- Purpose: a one-way door inside a robot vacuum's dust bin. It lets air and dirt in while the fan runs and keeps dust from falling out when it stops or the bin is carried.
- Port in the bin's front wall: 54 wide and 13 high, in mm. Datum: the port's lower edge.
- Wall round the port: flat, from 6 below the datum to 25 above it. It leans 0.6°, so its foot stands farther into the bin.
- Behind the wall: about 65 of free depth for the open door, up to 14.8 above the datum. Higher up, the filter's frame hangs 12 behind the wall.
- Suction available: 1,500 Pa. It should spend very little of that on the door.
- Dust, hair, damp; the bin is rinsed under the tap.
- 100,000 a year.

A hinge would clog with hair, so the door is a single sheet that bends. EPDM stands repeated rinsing, and a flat rectangle with rounded corners is die-cut.

It measures 60 × 23. That laps the port by 3 at each side and 2.5 below. The top 6 is glued to the wall, and the bend begins 1.5 above the port. The wall's lean lets the free part rest against it by its own weight.

Thickness decides how easily it opens. At 0.5, with rubber of about 5 MPa stiffness, bending the free 17 until its tip stands at 55° takes roughly 0.5 N mm at the glued edge, as an even pressure bends the sheet less and less toward its tip. Spread over 60 × 17, with a lever of 8.5, that is some 60 Pa, a small part of the 1,500. At 1 mm thick it would need eight times as much.

Open at 55°, it reaches at most 17 × sin 55° = 14 into the bin, less as it curves. It bends 14.5 above the datum, so it stays below the filter's frame.

CAD program (CadQuery, mm):

```python
"""Dirt flap. Glued along its top inside the bin: the air stream lifts it, and it falls shut on the port when the fan stops.
Drawn flat about its own middle, which sits 9 above the port's lower edge. FLAP holds its edges as placed in the robot, where the port's lower edge is at 28."""

import cadquery as cq

FLAP = (-21, 39, 25.5, 48.5)
FLAP_T = 0.5

w, h = (FLAP[1] - FLAP[0]) / 2, (FLAP[3] - FLAP[2]) / 2
flap = (
    cq.Workplane("XY")
    .rect(2 * w, 2 * h)
    .extrude(FLAP_T)
    .edges("|Z")
    .fillet(2)
)

result = flap
```
